- A pivot pin for three kinds of joint on a small robot: front arm to upright, rear arm to upright, and steering kingpin.
- Every joint measures 30 mm over its outer faces, up to 0.3 more as made, with 3.1 mm bores through plastic.
- The pin must stay put between the outer faces, yet come out on the bench without a press.
- Motion: slow swinging, up to 40° each way.
- Worst load, as kingpin: jaws bear on it from 10.25 to 15 mm either side of the middle, the hub's ears from 5.8 to 10. A knock of 165 N acts square to the pin, 62 mm below its middle.
- Damp, grit, no regular greasing.
- 120 a year.

One length for all three joints makes 120 alike. The bar is 17-4PH stainless, bought ground to 3 mm and aged to condition H1025, which yields at 1000 MPa or more. It already has the finish and fit for a 3.1 mm bore, so the lathe only faces the ends and cuts two grooves, with carbide tools.

The grooves are 2.3 mm in diameter and 0.7 mm wide for DIN 6799 clips, which come off with a small screwdriver. Between them lie 30.4 mm, so a joint that prints 0.3 mm wide still goes together. With 2.2 mm beyond that at each end the pin is 34.8 mm long. The grooves sit outside the jaws, where nothing bends them.

The knock sets the steel. A jaw presses with 165 × 62 / 25.2 + 82 = 490 N at an effective lever of 4 mm. On a section of 2.65 mm³ that is 740 MPa, nearly twice the 400 MPa or so at which bright 303 yields. A 303 kingpin hit that hard would bend and need replacing. The aged 17-4PH has a third in hand.

The model, in CadQuery:

```python
"""Short pin."""

import cadquery as cq

EDGE = 0.3  # lead-in chamfer
OUTER_GRIP = 30
PIN_D = 3  # ground 17-4PH bar, aged to H1025: a knock on the kingpin bends 303
PIN_END = 2.2
SHORT_PIN = OUTER_GRIP + 0.4
CLIP_GROOVE = 2.3
CLIP_WIDTH = 0.7


def clip_pin(grip):
    """A round pin along z, chamfered at both ends, with a clip groove just outside each end of the grip."""
    groove = (
        cq.Workplane("XY", origin=(0, 0, grip / 2))
        .circle(PIN_D)
        .circle(CLIP_GROOVE / 2)
        .extrude(CLIP_WIDTH)
    )
    return (
        cq.Workplane("XY")
        .circle(PIN_D / 2)
        .extrude(grip / 2 + PIN_END, both=True)
        .faces("<Z or >Z")
        .edges()
        .chamfer(EDGE)
        .cut(groove)
        .cut(groove.mirror("XY"))
    )


result = clip_pin(SHORT_PIN)
```
